- Removable upper cover of a 46 g race-car styled toy quadcopter. It shows the nose, cockpit and engine cover, and closes the room over the flight board.
- Datum: floor z = 0, centre line x = 0, tail toward +y.
- The foam body's upper face is at z 22.7 at y 0, rises 7.3° toward the tail and is level behind y 22. A seat 2 mm deep in it runs from y −75.1 to 67.4, with half widths of 24.8 at y −5 and 12.1 behind y 35. A notch as deep and 20 mm wide runs on from its rear end to y 80, for a fingernail under the hood's tail.
- Air windows in the seat's floor end at y −52 in front, where it is 3.5 mm thick, and at y 66.6 behind, where it is 3.1 mm. Cooling air comes in by the front one, passes over the board under the hood and leaves by the rear one.
- The radio's wire antenna, 0.6 mm thick, lies free under the canopy, from x −7, y −12, z 20.3 to x −2, y −38, z 18.5.
- Power button at y 14.5: 9 mm across, top at z 32.4, moving 0.2 mm down. Its 10.6 mm flange has its top at z 27.6 and must never be held down.
- Stays on in a 1 m fall, yet opens by hand without tools.
- Height limit z 45. 100,000 a year.

The hood must be light, soft in a fall and easy to lift, so it is steam-moulded bead foam. Foam also gives enough to hold itself in place. The plug under the hood is 0.1 mm larger than the seat all round.

Friction alone may not survive a fall, so a lug 9 mm wide goes through each air window. Its 0.7 mm barb hooks under the window's outer edge, one at the nose and one at the tail. The lugs are 3.5 mm thick, so that beads fill them. The rear barb starts 3.1 mm under the seat's floor, but the body is 3.5 mm thick at the front window, so the front lug is 0.4 mm longer above its barb. At the rear lug's length, the front barb would cut about 0.35 mm into the edge, and only about 0.2 mm of it would hook under; at this length it clears the edge, and about 0.6 mm hooks under.

The button's hole is 9.5 mm at its narrowest, which leaves 0.25 mm all round. Below, it widens to 11.6 mm, and the shoulder at z 28.2 stays 0.6 mm above the flange, so the hood can't press the switch.

Stepped hollows from below follow the deck and canopy. They take out weight, make room over the board and for the antenna, and let the cooling air through. They narrow upward, so the piece leaves a two-half mould, and the barbs spring off the core.

The model, in FreeCAD:

```python
"""Hood."""

import math
import FreeCAD as App
import Part
from FreeCAD import Vector

SIDES = (1, -1)
DRAFT = 1
FOAM_DRAFT = 2
LEAD_IN = 0.3
CLEAR, FAR = 40, 100  # lengths that reach past the hood, and past the whole craft
TOP_Z, TOP_SLOPE, BACK_Y = 22.7, 7.3, 22  # the upper face: height at y = 0, rise, and where it turns level
LIP_Y, LIP_SLOPE, LIP_R, BACK_R = -76.5, 28, 3, 30
FOAM_PLAY = 0.2
FOAM_WALL, INLET_WALL = 3.1, 3.5  # the body's thickness under the hood's seat, at the rear air window and at the front one
AIR_INLET, AIR_OUTLET = [(7.5, -52), (10, -37), (10, -27)], (23, 39.6, 66.6)
PLUG_DEPTH = 2
CATCH_W, CATCH_T, CATCH_BARB, CATCH_LEAD = 9, 3.5, 0.7, 2.6  # one at each air window
HOOD_PLUG = [(0, -75.2), (1, -75.2), (6.7, -62.5), (9.3, -52), (10.4, -51), (12.8, -34.6)], (20.8, -25), [(24.9, -5), (24.5, 14.5), (18.2, 23), (12.2, 35), (12.2, 67.5), (0, 67.5)]
NOSE_ROWS = [(-75.7, 1.3, 0.6, 1.6), (-62.5, 7.2, 6.2, 1.8), (-51, 10, 8.4, 2.2)]  # y, half width below and above, height
NOSE_PLATE, NOSE_PLATE_H = [(3.4, -64.5), (6, -61.5), (8.2, -51)], 2.4
SILL, SILL_H = [(10.8, -51.5), (13, -37), (14.8, -4)], 2.7
SILL_BAND, SILL_BAND_W, SILL_BAND_H = -50.5, 2.2, 3.1
SILL_CHEEK, SILL_CHEEK_H = [(9.6, -49.5), (12.3, -49.5), (14.1, -37), (10.6, -37)], 3.2  # beside the canopy's nose
FRAME_FOOT_X, FRAME_FOOT_H = (9.5, 13), 3.4  # where the canopy's rear frames end on the sill
SIDE_POD, SIDE_POD_H, SIDE_POD_R = [(11, -37), (21.3, -25.5), (25.4, -4)], 1.8, 0.8
DECK_ROWS = [(-5.5, 25.6, 24.3, 23.5, 26.2, 0.1), (4, 26, 21.8, 28.55, 31, 0.3), (15.5, 26, 23.5, 28.2, 32.2, 0.3), (23, 20.3, 17, 29.8, 33.2, 0.4), (38, 15.4, 7, 33, 35, 1.4),
             (46, 15.4, 7, 33.6, 35.5, 1.7), (58, 15.6, 8.6, 33.6, 35.7, 1.4), (65, 15.4, 9.6, 33, 35.5, 1.1), (70, 13.5, 9, 31.8, 34.2, 0.7)]
DECK_BASE = 21
NOTCH, NOTCH_FLOOR = [(12.8, -6), (9.2, 4.5)], 25
LOUVRES, LOUVRE_PITCH, LOUVRE_W, LOUVRE_DEPTH = 5, 1.65, 1, 0.9
LOUVRE_FIRST, LOUVRE_SHIFT = (-4, 14.2, 21.6), (-0.58, -0.85)  # y, x from and to; shift of each end from one to the next
LOUVRE_PANEL, LOUVRE_PANEL_H = [(13.4, -5.3), (23.3, -5.3), (19.2, 3.7), (10.2, 3.7)], 0.4
BROW, BROW_TOP = [(3.8, 0.8), (9, 4), (6.4, 11)], 31.4
COWL, COWL_TOP = [(6.5, -0.9), (9, 1.5), (11, 6.5)], 29.6
ENGINE_BANDS, BAND_W, BAND_H = (48.5, 56.5, 62), 1.8, 0.3
NOZZLE_D, NOZZLE_Z, NOZZLE_END = 9, 25, 75
HOLLOW, HOLLOW_TOP = [(7, 3.5), (13, 5.5), (20.5, 6), (20.8, 14), (15, 22), (9.1, 34), (9.1, 63)], 25.5
SPINE_HOLLOWS = [([(9, 8), (13, 15), (12, 23), (8.6, 34), (8.6, 62.5)], 27), ([(7.6, 22.5), (7.6, 36), (8.1, 62.2)], 28.4), ([(5.5, 38), (6.4, 46), (7, 62)], 30.3)]  # outline, top
BUTTON_Y = 14.5
BUTTON_D = 9
BUTTON_PLAY = 0.25
BUTTON_WAIST_Z, BUTTON_SHOULDER_Z = 30, 28.2  # where its hole is narrowest, and where that widens for the flange
BUTTON_FLANGE_D = 10.6
BUTTON_TONGUE = (3, 18.5, 22.5, 33.2)  # the flat behind it: width, from and to y, top
CANOPY_ROWS = [(-47.5, 7.9, 23.4), (-40, 8.5, 24.2), (-32, 9.7, 25.8), (-22, 11, 27.6), (-12, 11.4, 28.7), (2, 9.3, 29.3)]  # y, half width, top
CANOPY_FULLNESS, CANOPY_NOSE = 3.8, 6.5
CANOPY_HOLLOW = [(-42, 5, 20.5), (-32, 6.5, 22.5), (-22, 7.8, 24.3), (-12, 8.2, 25.4), (-1, 6.6, 25.6)]
CANOPY_FRAMES, CANOPY_BAR_W, FRAME_H = [(-38.8, -36), (-23, -20.2), (-19, -16.4)], 2.6, 0.4
TOP = App.Placement(Vector(0, 0, TOP_Z), App.Rotation(Vector(1, 0, 0), TOP_SLOPE))


def tan(degrees):
    return math.tan(math.radians(degrees))


def level(z):
    return App.Placement(Vector(0, 0, z), App.Rotation())


def top_z(y):
    """Height of the body's upper face."""
    return TOP_Z + min(y, BACK_Y) * tan(TOP_SLOPE)


def both_sides(half):
    """A closed outline from the points of its left half."""
    return [*half, *((-x, *rest) for x, *rest in reversed(half) if x)]


def joined(shapes):
    """One shape from several."""
    whole = shapes[0]
    for shape in shapes[1:]:
        whole = whole.fuse(shape)
    return whole.removeSplitter()


def mirrored(shape):
    """The shape's twin across the centre line."""
    return shape.mirror(Vector(0, 0, 0), Vector(1, 0, 0))


def above(plane):
    """A block that stands on the plane and reaches past the hood."""
    return Part.makeBox(2 * FAR, 2 * FAR, FAR, Vector(-FAR, -FAR, 0)).transformed(plane.toMatrix())


def ring(points):
    """A closed polygon."""
    return Part.makePolygon([*points, points[0]])


def rounded_outline(corners):
    """A face across X, at its low end, from corners (y, z, radius)."""
    points = [Vector(-FAR, y, z) for y, z, _ in corners]
    arcs = []
    for k, (_, _, radius) in enumerate(corners):
        corner = points[k]
        back = (points[k - 1] - corner).normalize()
        ahead = (points[(k + 1) % len(points)] - corner).normalize()
        half = back.getAngle(ahead) / 2
        reach = radius / math.tan(half)
        middle = corner + (back + ahead).normalize() * (radius / math.sin(half) - radius)
        arcs.append((corner + back * reach, middle, corner + ahead * reach))
    edges = []
    for arc, following in zip(arcs, [*arcs[1:], arcs[0]]):
        edges += [Part.Arc(*arc).toShape(), Part.LineSegment(arc[2], following[0]).toShape()]
    return Part.Face(Part.Wire(edges))


def outline(points):
    """A polygon in plan."""
    return Part.Face(ring([Vector(u, v, 0) for u, v in points]))


def inset(points, amount):
    """The corners of a polygon whose sides move inward by amount."""
    following = [*points[1:], points[0]]
    area = sum(u0 * v1 - u1 * v0 for (u0, v0), (u1, v1) in zip(points, following))
    if area < 0:
        amount = -amount
    moved = []
    for (u0, v0), (u, v), (u1, v1) in zip([points[-1], *points[:-1]], points, following):
        a, b = math.hypot(u - u0, v - v0), math.hypot(u1 - u, v1 - v)
        au, av, bu, bv = (u - u0) / a, (v - v0) / a, (u1 - u) / b, (v1 - v) / b
        k = amount / (1 + au * bu + av * bv)
        moved.append((u - k * (av + bv), v + k * (au + bu)))
    return moved


def drafted(points, plane, height, angle=DRAFT):
    """A prism from the plane, up or down, that narrows by the draft."""
    far = plane * level(height)
    return Part.makeLoft([ring([plane.multVec(Vector(u, v, 0)) for u, v in points]),
                          ring([far.multVec(Vector(u, v, 0)) for u, v in inset(points, abs(height) * tan(angle))])], True, True)


def spline(points, start, end):
    """A cubic spline through the points at parameters 0, 1, 2..., with the given derivatives at its ends."""
    last = len(points) - 1
    factors, parts = [0], [start]
    for k in range(1, last):
        w = 1 / (4 - factors[-1])
        parts.append(((points[k + 1] - points[k - 1]) * 3 - parts[-1]) * w)
        factors.append(w)
    ways = [end]
    for k in range(last - 1, -1, -1):
        ways = [parts[k] - ways[0] * factors[k], *ways]
    poles = [points[0], points[0] + start * (1 / 3)]
    for k in range(1, last):
        poles.append(points[k] * 2 - points[k + 1] + (ways[k] * 2 + ways[k + 1]) * (1 / 3))
    poles += [points[-1] - end * (1 / 3), points[-1]]
    curve = Part.BSplineCurve()
    curve.buildFromPolesMultsKnots(poles, [4] + [1] * (last - 1) + [4], [float(k) for k in range(last + 1)], False, 3)
    return curve.toShape()


def section(y, x0, x1, z0, z1, n, slope):
    """An arch across X that stands on z0. n: 2 an ellipse, 4 nearly square; its sides lean in by slope."""
    x, half, high = (x0 + x1) / 2, (x1 - x0) / 2, z1 - z0
    lean = min(slope * high, 0.6 * half)
    turns = [k * math.pi / 400 for k in range(401)]
    rise = [abs(math.sin(t)) ** (2 / n) if 0 < k < 400 else 0 for k, t in enumerate(turns)]
    fine = [Vector(x - (half - lean * r) * math.copysign(abs(math.cos(t)) ** (2 / n), math.cos(t)), y, z0 + high * r) for t, r in zip(turns, rise)]
    run = [0]
    for a, b in zip(fine, fine[1:]):
        run.append(run[-1] + (b - a).Length)
    points, i = [fine[0]], 0
    for k in range(1, 12):
        s = run[-1] * k / 12
        while run[i + 1] <= s:
            i += 1
        points.append(fine[i] + (fine[i + 1] - fine[i]) * ((s - run[i]) / (run[i + 1] - run[i])))
    points.append(fine[-1])
    start, end = (Vector(lean, 0, way * high).normalize() * (run[-1] / 12) for way in (1, -1))
    return Part.Wire([spline(points, start, end), Part.LineSegment(fine[-1], fine[0]).toShape()])


def domed(row, depth):
    """Rows that close an end over depth, from its tip inward."""
    y, x0, x1, z0, z1 = row
    x = (x0 + x1) / 2
    return [(y + depth * (1 - math.sqrt(1 - f * f)), x + (x0 - x) * f, x + (x1 - x) * f, z0, z0 + (z1 - z0) * f) for f in (0.2, 0.3, 0.4, 0.5, 0.6, 0.7, 0.8, 0.87, 0.93, 0.97, 1)]


def even(rows, count=22):
    """Rows at even steps, on curves that pass through the given ones and never overshoot them."""
    steps = [math.hypot(b[0] - a[0], max(abs(v - u) for u, v in zip(a[1:], b[1:]))) for a, b in zip(rows, rows[1:])]
    rates = [[(v - u) / h for u, v in zip(a, b)] for a, b, h in zip(rows, rows[1:], steps)]
    slopes = [rates[0], *([2 * p * q / (p + q) if p * q > 0 else 0 for p, q in zip(a, b)] for a, b in zip(rates, rates[1:])), rates[-1]]
    out = []
    for i in range(count):
        s, k = i * sum(steps) / (count - 1), 0
        while k < len(steps) - 1 and s > steps[k]:
            s, k = s - steps[k], k + 1
        t, h = s / steps[k], steps[k]
        out.append([(1 + 2 * t) * (1 - t) ** 2 * a + t * (1 - t) ** 2 * h * p + t * t * (3 - 2 * t) * b + t * t * (t - 1) * h * q for a, b, p, q in zip(rows[k], rows[k + 1], slopes[k], slopes[k + 1])])
    return out


def hump(rows, n, nose, lean):
    """A smooth solid along Y with a flat underside, through rows (y, x from, x to, base, top); nose is the depth of its domed end."""
    rows = [*domed(rows[0], nose), *rows[1:]]
    return Part.makeLoft([section(*row, n, tan(lean)) for row in even(rows)], True, False, False, 8)


def ruled(rows):
    """A faceted solid along Y through outlines (y, [(x, z), ...])."""
    return Part.makeLoft([ring([Vector(x, y, z) for x, z in points]) for y, points in rows], True, True)


def slab(width, y0, y1):
    """A rectangle on the centre line."""
    return [(-width / 2, y0), (width / 2, y0), (width / 2, y1), (-width / 2, y1)]


def below_top(drop=0):
    """All that lies under the body's upper face: the lip of the front wing, the long slope and the level back."""
    front, rear, floor = LIP_Y - 30, 120, -30
    corners = [(rear, top_z(rear), 1), (BACK_Y, top_z(BACK_Y), BACK_R), (LIP_Y, top_z(LIP_Y), LIP_R), (front, top_z(LIP_Y) - 30 * tan(LIP_SLOPE), 1), (front, floor, 1), (rear, floor, 1)]
    return rounded_outline([(y, z - drop, r) for y, z, r in corners]).extrude(Vector(2 * FAR, 0, 0))


def plug_outline(grow=0):
    nose, middle, tail = HOOD_PLUG
    front = [Vector(-x, y, 0) for x, y in both_sides(nose[::-1])]
    back = [Vector(x, y, 0) for x, y in both_sides(tail)]
    x, y = middle
    face = Part.Face(Part.Wire([
        *Part.makePolygon(front).Edges,
        Part.Arc(front[-1], Vector(x, y, 0), back[0]).toShape(),
        *Part.makePolygon(back).Edges,
        Part.Arc(back[-1], Vector(-x, y, 0), front[0]).toShape(),
    ]))
    return face.makeOffset2D(grow, 2) if grow else face


def hood_plug():
    """The plug under the hood; it reaches far above."""
    return plug_outline().extrude(Vector(0, 0, CLEAR)).cut(below_top(PLUG_DEPTH))


def canopy_skin(rows, grow=0):
    """A canopy's shape through rows, larger by grow; it reaches below the hood."""
    return hump([(y - grow * (k == 0), -half - grow, half + grow, top_z(y) - PLUG_DEPTH - 1.5 - grow / 4, z + grow) for k, (y, half, z) in enumerate(rows)],
                CANOPY_FULLNESS, nose=CANOPY_NOSE + grow, lean=6)


def canopy():
    strips = [slab(CLEAR, y0, y1) for y0, y1 in CANOPY_FRAMES]
    strips.append(slab(CANOPY_BAR_W, CANOPY_ROWS[0][0] - 2, CANOPY_FRAMES[0][1]))
    frames = joined([outline(strip).extrude(Vector(0, 0, CLEAR)) for strip in strips])
    frames = frames.common(canopy_skin(CANOPY_ROWS, FRAME_H).common(above(TOP * level(1))))
    dome = canopy_skin(CANOPY_ROWS).common(above(TOP * level(0.5)))
    return joined([dome, frames])


def raised(points, height, angle=12):
    """A pad on the body's upper face."""
    return drafted([(x, y / math.cos(math.radians(TOP_SLOPE))) for x, y in points], TOP * level(-0.2), height + 0.2, angle)


def deck_skin(rows, grow=0):
    """Deck and engine cover: a ridged roof on bulging flanks."""
    sections = []
    for y, half, x, z, ridge, bulge in rows:
        foot, shoulder, peak = Vector(half + grow, y, DECK_BASE), Vector(x + grow / 2, y, z + grow), Vector(0, y, ridge + grow)
        flank = (foot + shoulder) * 0.5 + (shoulder - foot).cross(Vector(0, -1, 0)).normalize() * bulge
        foot_r, flank_r, shoulder_r = (Vector(-p.x, y, p.z) for p in (foot, flank, shoulder))
        sections.append(Part.Wire([Part.Arc(foot, flank, shoulder).toShape(), Part.LineSegment(shoulder, peak).toShape(), Part.LineSegment(peak, shoulder_r).toShape(),
                                   Part.Arc(shoulder_r, flank_r, foot_r).toShape(), Part.LineSegment(foot_r, foot).toShape()]))
    return Part.makeLoft(sections, True, True)


def louvre_slab(points, low, high):
    """A prism over an outline in plan, between two heights above the deck's left front slope."""
    (y0, _, x, z, ridge0, _), (y1, _, _, _, ridge1, _) = DECK_ROWS[:2]
    normal = Vector(x, 0, z - ridge0).cross(Vector(0, y1 - y0, ridge1 - ridge0))
    turn = App.Rotation(Vector(0, 0, 1), normal)
    prism = outline(points).extrude(Vector(0, 0, CLEAR))
    return prism.common(above(App.Placement(Vector(0, y0, ridge0 + low), turn))).cut(above(App.Placement(Vector(0, y0, ridge0 + high), turn)))


def hood_catch(y, way, wall):
    """A lug through an air window, whose barb clicks under the window's edge at y, where the body is as thick as wall; way is 1 toward the tail."""
    edge, root = top_z(y) - PLUG_DEPTH - wall, top_z(y) - PLUG_DEPTH + 1
    profile = [(0, root), (0, edge), (CATCH_BARB, edge - CATCH_BARB), (0, edge - CATCH_LEAD), (0.2 - CATCH_T, edge - CATCH_LEAD), (-CATCH_T, root)]
    catch = Part.Face(ring([Vector(-CATCH_W, y + way * u, z) for u, z in profile])).extrude(Vector(2 * CATCH_W, 0, 0))
    return catch.common(drafted(slab(CATCH_W, y - 2 * CATCH_T, y + 2 * CATCH_T), level(root), edge - CATCH_LEAD - root - 1, FOAM_DRAFT))


def button_mouth():
    """The upper end of the button's hole."""
    bore = BUTTON_D / 2 + BUTTON_PLAY
    return Part.makeCone(bore, bore + 5 * tan(DRAFT), 5, Vector(0, BUTTON_Y, BUTTON_WAIST_Z))


def hood_rooms():
    """What is open below: the hollows over the board and under the canopy, and the button's hole with its lead-in."""
    bore, recess = BUTTON_D / 2 + BUTTON_PLAY, BUTTON_FLANGE_D / 2 + 2 * BUTTON_PLAY
    rooms = [drafted(both_sides(HOLLOW), level(HOLLOW_TOP - 7), 7, FOAM_DRAFT)]
    for points, top in SPINE_HOLLOWS:
        rooms.append(drafted(both_sides(points), level(HOLLOW_TOP - 1), top - HOLLOW_TOP + 1, FOAM_DRAFT))
    profile = [(0, HOLLOW_TOP - 1), (recess + 0.6, HOLLOW_TOP - 1), (recess, BUTTON_SHOULDER_Z), (bore + LEAD_IN, BUTTON_SHOULDER_Z),
               (bore + 0.05, BUTTON_SHOULDER_Z + LEAD_IN), (bore, BUTTON_WAIST_Z), (0, BUTTON_WAIST_Z)]
    rooms.append(Part.Face(ring([Vector(r, BUTTON_Y, z) for r, z in profile])).revolve(Vector(0, BUTTON_Y, 0), Vector(0, 0, 1), 360))
    end = App.Placement(Vector(0, CANOPY_HOLLOW[-1][0] - 0.3, DECK_BASE), App.Rotation(Vector(0, 0, 1), Vector(0, 1, tan(FOAM_DRAFT))))
    rooms.append(canopy_skin(CANOPY_HOLLOW).cut(above(end)))
    return joined(rooms)


def hood_outside():
    (xa, ya), (xb, yb), (xc, yc) = SIDE_POD
    side_pods = Part.Face(Part.Wire([
        Part.Arc(Vector(xa, ya, 0), Vector(xb, yb, 0), Vector(xc, yc, 0)).toShape(),
        Part.LineSegment(Vector(xc, yc, 0), Vector(-xc, yc, 0)).toShape(),
        Part.Arc(Vector(-xc, yc, 0), Vector(-xb, yb, 0), Vector(-xa, ya, 0)).toShape(),
        Part.LineSegment(Vector(-xa, ya, 0), Vector(xa, ya, 0)).toShape(),
    ])).extrude(Vector(0, 0, SIDE_POD_H + 1))
    rims = [e for e in side_pods.Edges if isinstance(e.Curve, Part.Circle) and e.CenterOfMass.z > SIDE_POD_H]
    side_pods = side_pods.makeFillet(SIDE_POD_R, rims).transformed((TOP * level(-1)).toMatrix())

    deck = deck_skin(DECK_ROWS).cut(drafted(both_sides(NOTCH), level(DECK_BASE), 20, -3))
    panel = louvre_slab(LOUVRE_PANEL, -1, LOUVRE_PANEL_H)
    deck = joined([deck, panel, mirrored(panel)])
    for k in range(LOUVRES):
        x0, x1 = (x + k * shift for x, shift in zip(LOUVRE_FIRST[1:], LOUVRE_SHIFT))
        y0 = LOUVRE_FIRST[0] + k * LOUVRE_PITCH - LOUVRE_W / 2
        y1 = y0 + LOUVRE_W
        slot = louvre_slab([(x0, y0), (x1, y0), (x1, y1), (x0, y1)], LOUVRE_PANEL_H - LOUVRE_DEPTH, 2)
        deck = deck.cut(slot).cut(mirrored(slot))

    cover = deck_skin(DECK_ROWS[-4:], BAND_H)
    bands = [outline(slab(CLEAR, y - BAND_W / 2, y + BAND_W / 2)).extrude(Vector(0, 0, CLEAR)).common(cover) for y in ENGINE_BANDS]

    parts = [plug_outline(0.1).extrude(Vector(0, 0, CLEAR)).common(below_top(-0.3)), deck, side_pods]
    parts.append(raised(both_sides(SILL), SILL_H))
    parts.append(raised(both_sides([(SILL[0][0] + 0.5, SILL_BAND - SILL_BAND_W / 2 - 0.5), (SILL[0][0] + 1, SILL_BAND + SILL_BAND_W / 2 + 0.5)]), SILL_BAND_H))
    parts.append(raised(both_sides([(CANOPY_BAR_W / 2 + 0.55, y) for y in (SILL_BAND, CANOPY_ROWS[0][0] + 3)]), SILL_BAND_H))
    (x0, x1), y0, y1 = FRAME_FOOT_X, CANOPY_FRAMES[1][0] - 0.5, CANOPY_FRAMES[2][1] + 1.5
    for s in SIDES:
        parts.append(raised([(s * x, y) for x, y in SILL_CHEEK], SILL_CHEEK_H))
        parts.append(raised([(s * x0, y0), (s * x1, y0), (s * x1, y1), (s * x0, y1)], FRAME_FOOT_H))
    parts.append(ruled([(y, both_sides([(below, top_z(y) - 0.2), (over, top_z(y) + high)])) for y, below, over, high in NOSE_ROWS]))
    parts.append(raised(both_sides([(x + 0.6, y) for x, y in NOSE_PLATE]), NOSE_PLATE_H))
    parts.append(drafted(both_sides([(x + 0.6, y) for x, y in NOTCH]), level(DECK_BASE), NOTCH_FLOOR - DECK_BASE - 1))
    for points, top in ((COWL, COWL_TOP), (BROW, BROW_TOP)):
        parts.append(drafted(both_sides(points), level(DECK_BASE + 2), top - DECK_BASE - 2, 3))
    parts += bands
    parts.append(drafted(slab(*BUTTON_TONGUE[:3]), level(BUTTON_WAIST_Z), BUTTON_TONGUE[3] - BUTTON_WAIST_Z, 3))
    parts.append(Part.makeCone(NOZZLE_D / 2 - 0.8, NOZZLE_D / 2, NOZZLE_END - DECK_ROWS[-1][0] + 1, Vector(0, NOZZLE_END, NOZZLE_Z), Vector(0, -1, 0)))
    hood = joined(parts).cut(below_top().cut(hood_plug()))
    return joined([hood, canopy(), hood_catch(AIR_INLET[0][1] + FOAM_PLAY, -1, INLET_WALL), hood_catch(AIR_OUTLET[2], 1, FOAM_WALL)])


result = hood_outside().cut(button_mouth()).cut(hood_rooms()).removeSplitter()
Part.show(result)
```
